Inside a robot's wrist, the last motor's lead, 7.5 thick, has to be held still so that the wrist's movement never pulls on its plug. The strap lies on a ledge in a bay 46 wide, with two M3 threads 34 apart, and the lead comes up midway between them, 10 below the bay's ceiling and 11 above the flat side of the motor, onto which the bay opens below; a bought split grommet, for a 14 mm hole in 2 mm sheet, grips it. The lead already has its plug on when the strap is fitted through the cover's opening, and 300 wrists are built a year.

Laser-cut S235 of 2 mm suits the grommet's groove and needs no tooling; zinc plating keeps rust off inside the cover. The strap is a flat bar, 10 wide and 44 long, which leaves 1 mm at each end of the bay. It has a 3.4 mm hole at each end for the M3 screws.

In its middle a ring of 20 outside carries the 14 mm eye. A gap 8 wide, toward the ceiling, lets the 7.5 mm lead be laid in sideways, since the plug would not pass the eye.

The ceiling sets the ring's size. A radius of 10 would just touch it, but the gap takes away the highest part and leaves about 0.8 mm. At the bottom the ring clears the motor by 1 mm, so it cannot grow that way either. The ring is then 3 mm wide, enough to hold one light lead. The edges are tumbled so that they do not cut the grommet.

CAD program (FreeCAD, mm):

```python
"""Wrist strap, drawn at its place in the wrist: x runs forward from the axis on which the wrist bends, y up from the wrist's middle.

The bay's ceiling is at y = 51. The face at z = 0 is toward the cover, the one at z = 2 lies on the ledge.
"""

import FreeCAD as App
import Part
from FreeCAD import Vector
from math import cos, radians, sin

UP = Vector(0, 0, 1)
CLEARANCE = {3: 3.4, 4: 4.5, 5: 5.5, 6: 6.6, 8: 9, 10: 11, 12: 13.5}


def middle(span):
    return (span[0] + span[1]) / 2


def polar(r, angle, centre=(0, 0)):
    return centre[0] + r * cos(radians(angle)), centre[1] + r * sin(radians(angle))


def ring(count, circle, first=0, centre=(0, 0)):
    return [polar(circle / 2, first + 360 * k / count, centre) for k in range(count)]


STRAP_GAP = 8
STRAP = (14, 22, 10, 2)
WRIST_H, WRIST_WALL = 116, 7
POD_X = (100, 174)
POD_DUCT = (middle(POD_X), 24, WRIST_H / 2 - WRIST_WALL)  # plug and lead pass over the motor, straight into the mouth: x, width, top
POD_EYE = (POD_DUCT[0], 41)
POD_STRAP_BOLTS = ring(2, 34, 0, POD_EYE)


def oblong(centres, width, height):
    """A bar with round ends, along x; the centre on the right comes first."""
    (right, y), (left, _) = centres
    r = width / 2
    outline = Part.Wire([
        Part.LineSegment(Vector(left, y - r, 0), Vector(right, y - r, 0)).toShape(),
        Part.Arc(Vector(right, y - r, 0), Vector(right + r, y, 0), Vector(right, y + r, 0)).toShape(),
        Part.LineSegment(Vector(right, y + r, 0), Vector(left, y + r, 0)).toShape(),
        Part.Arc(Vector(left, y + r, 0), Vector(left - r, y, 0), Vector(left, y - r, 0)).toShape(),
    ])
    return Part.Face(outline).extrude(UP * height)


def strap_bar(bolts, screw):
    bar = oblong(bolts, *STRAP[2:])
    for x, y in bolts:
        bar = bar.cut(Part.makeCylinder(CLEARANCE[screw] / 2, STRAP[3], Vector(x, y, 0)))
    return bar


def strap_eye(bar, centre, gap_angle, outside):
    """A ring for a grommet; the lead is laid in through its gap."""
    eye, _, _, sheet = STRAP
    base = Vector(*centre, 0)
    opening = Part.makeCylinder(eye / 2, sheet, base).rotated(base, UP, gap_angle)
    gap = Part.makeBox(eye, STRAP_GAP, sheet, base - Vector(0, STRAP_GAP / 2, 0)).rotated(base, UP, gap_angle)
    body = bar.fuse(Part.makeCylinder(outside / 2, sheet, base)).removeSplitter()
    return body.cut(opening).cut(gap).removeSplitter()


strap = strap_bar(POD_STRAP_BOLTS, 3)
strap = strap_eye(strap, POD_EYE, 90, STRAP[1] - 2)

result = strap
Part.show(result)
```
